A toothed drive belt in a sealed case is tightened by a roller that presses on its smooth back. Design the roller's body.

- It runs on two ball bearings, 12 × 21 × 5 mm, one at each end, on a fixed 12 mm journal that is 17.6 mm long between two shoulders.
- The belt is 15 mm wide and runs from 2 to 17 mm along the journal.
- The case leaves a radius of 14 mm round the journal's axis.
- The belt bends 41° over the roller. When the loaded run passes here, with about 320 N in it, the roller carries about 225 N.
- Belt speed reaches 3.9 m/s.
- The case is closed, but damp air and belt dust are to be expected.

Each robot has two, so 200 are made a year.

The load is small: at most about 130 N a bearing. What matters is that both seats run true with the outside, so the roller is turned from 6061-T6 bar, and anodised against damp and belt dust.

I make it 26 mm across, which leaves 1 mm to the case all round. Over a 21 mm bearing that gives a wall of 2.5 mm. The length is 17.5 mm: 2 mm beyond the belt at one end, 0.5 mm at the other, and 0.1 mm less than the journal, so the roller turns freely between the shoulders.

Each end has a seat 5 mm deep, bored 0.012 mm under the bearing's size for a light press. The seats are masked for anodising: a coat 0.01 mm thick would narrow them by about as much, and nearly double the press. The bore between them is 19 mm, so each outer ring stops against a 1 mm step and ends flush with the roller. The outside is a plain cylinder.

The part in CadQuery (millimetres):

```python
"""Belt roller."""

import cadquery as cq

LEAD = 0.4  # lead-in chamfer
PRESS = 0.012  # a bearing over its seat in aluminium
LIGHT_BEARING = (12, 21, 5)
ROLLER_W = 17.5
JOCKEY_D = 26


def roller_bores(body, grip):
    """A bearing's seat in each end."""
    seat_d, seat_depth = LIGHT_BEARING[1] - grip, LIGHT_BEARING[2]
    return (
        body.faces(">Z").workplane().circle(seat_d / 2).cutBlind(-seat_depth)
        .faces("<Z").workplane().circle(seat_d / 2).cutBlind(-seat_depth)
    )


roller = (
    cq.Workplane("XY")
    .circle(JOCKEY_D / 2)
    .circle((LIGHT_BEARING[1] - 2) / 2)
    .extrude(ROLLER_W)
)
roller = roller_bores(roller, PRESS)

# a lead-in on every corner that stands out
roller = roller.faces("<Z or >Z").edges().chamfer(LEAD)
roller = roller.edges("%CIRCLE").edges(cq.selectors.RadiusNthSelector(0)).chamfer(LEAD)

result = roller
```
